A rubber suction cup for lifting glass needs a core that joins its rubber body to a hollow M16 x 2 shaft and lets air at 0.6 bar below atmosphere through to the shaft's 8 mm bore. Measured down from the seat of the shaft's 24 mm lock nut (40 N m, bonded washer), the rubber's collar starts flush at 0, 136.5 mm across; its shoulder, 179 mm across, lies at 7.5 mm; its floor, with ten support spokes every 36 degrees, needs backing at 32 mm, out towards a lip groove with a 191 mm root; and the rubber mould locates at that level in a 92 mm H8 bore, 5 mm deep. It takes 1,770 N along the axis and 112 N m of tilting, among water and cutting oil, weighs at most 0.5 kg, and 5,000 are needed a year.

The mass limit and 5,000 a year point to pressure die casting in aluminium A380, with only the working faces turned.

- **Thread:** 10 mm long and right through. It yields at about 38 kN; the nut and the pull together give 14 kN.
- **Tilting:** around the thread, a 30-degree cone runs from a 22 mm boss out to the hollow hub, because a thin flat roof would take the 112 N m in bending.
- **Top:** ten ribs in a five-pointed star tie the hub to a 118.5 mm rim. Their crests stay about 2 mm or more below the hub face, clear of the facing cut.
- **Backing:** a 2.5 mm bell slopes to a 182 mm flange, 4.5 mm inside the groove's root. Ten webs, one over each spoke, end level with it at 32 mm.
- **Grip:** rubber runs through ten holes in the bell, so the bond is not alone.
- **Casting:** the pockets and cells draft away from a parting at the flange, so the die needs no slides.

CAD program (CadQuery, mm):

```python
"""Core, drawn about the thread's axis with z upward from the cup's work face.

The lock nut's seat, from which the brief measures down, is the hub face at z = 47. The sole, 32 mm below it, is at z = 15.
"""

import cadquery as cq
from math import cos, hypot, radians, sin, tan

CUP_D = 210
HEIGHT = 47  # hub face, rim and collar are level
THREAD_D = 16
THREAD_LENGTH = 10
THREAD_LEAD_IN = 0.3
HUB_D = 56
HUB_ROUND = 1.5
RIM_D = 118.5
RIM_BORE = 112
RIM_ROUND = 0.6
POCKET_DRAFT = 15
PLATE_DEPTH = 14.5  # from the hub face to the star's underside
HIDDEN_DRAFT = 4
HIDDEN_ROUND = 1.5
HOLLOW_D = 54  # the hub is a drum, open below
HOLLOW_DRAFT = 12
BOSS_D = 22  # at the thread's inner end
BOSS_SLOPE = 30  # a cone out to the drum: it bears the moment with which the vacuum squares a tilted sheet
ROOF_ROUND = 3  # cone into drum
FLANGE_D = 182
FLANGE_T = 4
FLANGE_CHAMFER = 0.6
KNEE_D = 160  # where bell and flange meet
BELL_SLOPE = 38
BELL_T = 2.5
BELL_ROUND = 3  # into rim and flange
WEBS = 10  # one over each spoke of the tread
WEB_T = 2  # at the sole
RING_T = 2.5  # at the sole
CELL_DRAFT = 2.5  # of webs and ring wall
CELL_ROUND = 1
SEAT_D = 92  # H8, bored in the ring wall: the rubber mould's spigot shuts here and keeps the port clean
SEAT_DEPTH = 5
SEAT_STEP = 0.6  # to the cast wall behind it
SEAT_LEAD_IN = 0.3
POINTS = 5
CREST = ((28, 2.8), (37, 2), (57, 6.5))  # radius and depth of three places on the ribs' arch
WIDE_DEPTH = 10.5
WIDE_OFFSET = 23  # from the axis to the foot of a rib's outer flank
WIDE_ANGLE = 16  # between that flank and the point's centre line
NARROW_DEPTH = 12.5
NARROW_ANGLE = 12
NARROW_DRAFT = 18
NARROW_APEX = 51  # radius at which the feet of the two inner flanks would meet
NARROW_TIP = (42.5, 56)  # radius to the centre of the pocket's round tip, at its floor and level with the hub face
FLOOR_ROUND = 1.5
CREST_ROUND = 1
BLEND = 1.2  # ribs into hub and rim
KEY_HOLE_D = 12  # through the bell, one between each two webs
KEY_CIRCLE_D = 138
KEY_DRAFT = 4
RIB_SLOT_AT = (37, 8.8)  # one under each rib: along and across the point
RIB_SLOT_LENGTH = 11
TIP_SLOT_R = 54  # one across each tip, where two ribs meet the rim
TIP_SLOT_LENGTH = 15
SLOT_W = 4.2
SLOT_DEPTH = 5.5
SLOT_DRAFT = 8
SLOT_ROUND = 1
FLOOR_T = 3  # under the core's sole
STROKE = 8  # until the tread meets the sheet
TREAD_H = 4
PLATE_Z = HEIGHT - PLATE_DEPTH
BOSS_Z = HEIGHT - THREAD_LENGTH
CEILING_Z = STROKE + TREAD_H
SOLE_Z = CEILING_Z + FLOOR_T
FLANGE_Z = SOLE_Z + FLANGE_T
SLOT_ANGLE = (WIDE_ANGLE + NARROW_ANGLE) / 2  # each slot runs along its rib


def run(rise, angle):
    """How far a face that leans by angle moves over rise."""
    return rise * tan(radians(angle))


def outline(*corners):
    """A closed sketch through corners (u, v), or (u, v, radius) where they are rounded."""
    points = [corner[:2] for corner in corners]
    sketch = cq.Sketch().polygon([*points, points[0]])
    for u, v, radius in (corner for corner in corners if len(corner) == 3):
        sketch.reset().vertices(cq.selectors.NearestToPointSelector((u, v, 0))).fillet(radius)
    return sketch.reset()


def revolved(*corners, plane="XZ"):
    """The outline through corners (radius, z), revolved about the z axis."""
    return cq.Workplane(plane).placeSketch(outline(*corners)).revolve()


def turned(part, angle):
    """The part, turned about the z axis."""
    return part.rotate((0, 0, 0), (0, 0, 1), angle)


def fan(apex, reach, half_angle):
    """The corners of a triangle with its tip at x = apex, which opens along the x axis as far as x = reach."""
    half_w = run(reach - apex, half_angle)
    return (apex, 0), (reach, -half_w), (reach, half_w)


def bell_z(r):
    """The height of the bell's upper face at radius r."""
    return FLANGE_Z + run(KNEE_D / 2 - r, BELL_SLOPE)


def dish():
    """Hub, rim, bell and flange, solid below, with an empty trough for the star."""
    hub_r, bore_r, rim_r, flange_r = HUB_D / 2, RIM_BORE / 2, RIM_D / 2, FLANGE_D / 2
    trough = NARROW_DEPTH + 1
    lean = run(trough, POCKET_DRAFT)
    neck_r = rim_r + run(HEIGHT - bell_z(rim_r), HIDDEN_DRAFT)
    return revolved(
        # hub and trough
        (0, HEIGHT), (hub_r, HEIGHT, HUB_ROUND), (hub_r + lean, HEIGHT - trough), (bore_r - lean, HEIGHT - trough),
        # rim and bell
        (bore_r, HEIGHT, RIM_ROUND), (rim_r, HEIGHT), (neck_r, bell_z(neck_r), BELL_ROUND),
        (KNEE_D / 2, FLANGE_Z, BELL_ROUND),
        # flange
        (flange_r - FLANGE_CHAMFER, FLANGE_Z), (flange_r, FLANGE_Z - FLANGE_CHAMFER),
        (flange_r, SOLE_Z + FLANGE_CHAMFER), (flange_r - FLANGE_CHAMFER, SOLE_Z), (0, SOLE_Z),
    )


def wide_pocket():
    """The room between two points of the star, along +x."""
    half_angle = 180 / POINTS + WIDE_ANGLE
    lean = run(WIDE_DEPTH, POCKET_DRAFT)
    apex = (WIDE_OFFSET - lean) / sin(radians(half_angle))  # level with the hub face
    return (
        cq.Workplane("XY", origin=(0, 0, HEIGHT))
        .polyline(fan(apex, RIM_D / 2 + lean, half_angle)).close()
        .extrude(-WIDE_DEPTH, taper=POCKET_DRAFT)
        .faces("<Z").edges("not >X").fillet(FLOOR_ROUND)
    )


def narrow_pocket():
    """The room inside one point of the star, along +x."""
    lean = sin(radians(NARROW_ANGLE))
    inside_hub = (BOSS_D + HOLLOW_D) / 4
    sections = []
    for rise, tip in zip((0, NARROW_DEPTH), NARROW_TIP):
        apex = NARROW_APEX + run(rise, NARROW_DRAFT) / lean
        point, *mouth = fan(apex, inside_hub, NARROW_ANGLE)
        section = outline((*point, (apex - tip) * lean), *mouth)
        sections.append(section.moved(cq.Location(cq.Vector(0, 0, rise))))
    return (
        cq.Workplane("XY", origin=(0, 0, HEIGHT - NARROW_DEPTH))
        .placeSketch(*sections)
        .loft(ruled=True)
        .faces("<Z").edges("not <X").fillet(FLOOR_ROUND)
    )


def star():
    """Floors and arched ribs, as a ring that fills the trough."""
    arch = [(r, HEIGHT - depth) for r, depth in CREST]
    foot_z = PLATE_Z + 0.5
    part = (
        cq.Workplane("XZ")
        .moveTo(*arch[0])
        .threePointArc(arch[1], arch[2])
        .lineTo(arch[2][0], foot_z)
        .lineTo(arch[0][0], foot_z)
        .close()
        .revolve()
    )
    wide, narrow = wide_pocket(), narrow_pocket()
    for i in range(POINTS):
        part = part.cut(turned(wide, i * 360 / POINTS))
    for i in range(POINTS):
        part = part.cut(turned(narrow, (i + 0.5) * 360 / POINTS))
    return part.faces("%REVOLUTION").edges("%BSPLINE").fillet(CREST_ROUND)


def starred_dish():
    """The dish with its star blended into hub and rim, still solid below."""
    def on_trough_wall(edge):
        """Whether the star meets hub or rim in this edge."""
        middle = edge.positionAt(0.5)
        r, lean = hypot(middle.x, middle.y), run(HEIGHT - middle.z, POCKET_DRAFT)
        off_wall = min(abs(r - HUB_D / 2 - lean), abs(r - RIM_BORE / 2 + lean))
        return off_wall < 0.01 and middle.z < HEIGHT - HUB_ROUND and edge.geomType() != "LINE"

    start = cq.Vertex.makeVertex(CUP_D, 1, HEIGHT)
    return (
        dish()
        .union(star())
        .edges()
        .filter(on_trough_wall)
        .sort(lambda edge: edge.distance(start))
        .fillet(BLEND)
    )


def cast_ring_r(z):
    """The inner radius of the ring wall at height z, as cast."""
    return SEAT_D / 2 - SEAT_STEP - run(z - SOLE_Z - SEAT_DEPTH, CELL_DRAFT)


def hollow():
    """The room inside the ring wall and under the hub, as cast. It stays bare."""
    mouth_r, boss_r = HOLLOW_D / 2, BOSS_D / 2
    gap = mouth_r - run(BOSS_Z - PLATE_Z, HOLLOW_DRAFT) - boss_r  # from the boss's end to the drum
    rise = gap / (run(1, 90 - BOSS_SLOPE) + run(1, HOLLOW_DRAFT))  # to where cone and drum meet
    part = revolved(
        # ring wall and plate
        (0, SOLE_Z), (cast_ring_r(SOLE_Z), SOLE_Z), (cast_ring_r(PLATE_Z), PLATE_Z, HIDDEN_ROUND),
        # drum and boss
        (mouth_r, PLATE_Z, HIDDEN_ROUND), (boss_r + run(rise, 90 - BOSS_SLOPE), BOSS_Z + rise, ROOF_ROUND),
        (boss_r, BOSS_Z, HIDDEN_ROUND), (0, BOSS_Z),
    )
    along, across = RIB_SLOT_AT
    for side in (1, -1):
        rib_slot = turned(slot(RIB_SLOT_LENGTH), -side * SLOT_ANGLE).translate((along, side * across, PLATE_Z))
        for i in range(POINTS):
            part = part.union(turned(rib_slot, (i + 0.5) * 360 / POINTS))
    return part


def slot(length):
    """A cored slot, open at z = 0."""
    return (
        cq.Workplane("XY")
        .slot2D(length, SLOT_W)
        .extrude(SLOT_DEPTH, taper=SLOT_DRAFT)
        .faces(">Z").edges().fillet(SLOT_ROUND)
    )


def cell():
    """The room under the bell between two webs, along +x. It runs on below the sole, where its rounds run out."""
    below = 4 * HIDDEN_ROUND
    ring_r, half_angle = SEAT_D / 2 + RING_T, 180 / WEBS
    under_z = bell_z(0) - BELL_T / cos(radians(BELL_SLOPE))  # tip of the bell's inner cone
    apex = (WEB_T / 2 - run(2 * below, CELL_DRAFT)) / sin(radians(half_angle))
    room = revolved(
        (ring_r - run(below, CELL_DRAFT), SOLE_Z - below), (ring_r + run(PLATE_Z - SOLE_Z, CELL_DRAFT), PLATE_Z, HIDDEN_ROUND),
        (run(under_z - PLATE_Z, 90 - BELL_SLOPE), PLATE_Z, HIDDEN_ROUND),
        (run(under_z - SOLE_Z + below, 90 - BELL_SLOPE), SOLE_Z - below),
        plane=cq.Plane(origin=(0, 0, 0), xDir=(-1, 0, 0), normal=(0, 1, 0)),
    )
    return (
        cq.Workplane("XY", origin=(0, 0, SOLE_Z - 2 * below))
        .polyline(fan(apex, CUP_D / 2, half_angle)).close()
        .extrude(HEIGHT, taper=CELL_DRAFT)
        .intersect(room)
        .faces("%PLANE and (not |Z)")
        .edges()
        .filter(lambda edge: edge.Center().z > SOLE_Z - below + 1)
        .fillet(CELL_ROUND)
    )


def key():
    """Where the rubber runs into the core: a cell and the hole into it, along +x."""
    rise = PLATE_Z + BELL_T - SOLE_Z
    hole = cq.Solid.makeCone(
        KEY_HOLE_D / 2 + run(rise, KEY_DRAFT), KEY_HOLE_D / 2, rise,
        cq.Vector(KEY_CIRCLE_D / 2, 0, SOLE_Z), cq.Vector(0, 0, 1),
    )
    return cell().union(cq.Workplane(obj=hole))


def make_core():
    r, lead = THREAD_D / 2, THREAD_LEAD_IN
    seat_r, seat_z = SEAT_D / 2, SOLE_Z + SEAT_DEPTH
    core = starred_dish().cut(hollow())

    web_key = key()
    for i in range(WEBS):
        core = core.cut(turned(web_key, i * 360 / WEBS))
    tip_slot = turned(slot(TIP_SLOT_LENGTH), 90).translate((TIP_SLOT_R, 0, PLATE_Z))
    for i in range(POINTS):
        core = core.cut(turned(tip_slot, (i + 0.5) * 360 / POINTS))

    port = revolved((0, BOSS_Z), (r + lead, BOSS_Z), (r, BOSS_Z + lead), (r, HEIGHT - lead), (r + lead, HEIGHT), (0, HEIGHT))
    seat = revolved((0, SOLE_Z), (seat_r + SEAT_LEAD_IN, SOLE_Z), (seat_r, SOLE_Z + SEAT_LEAD_IN), (seat_r, seat_z),
                    (seat_r - 1, seat_z + 1), (0, seat_z + 1))
    return core.cut(port).cut(seat)


result = make_core()
```
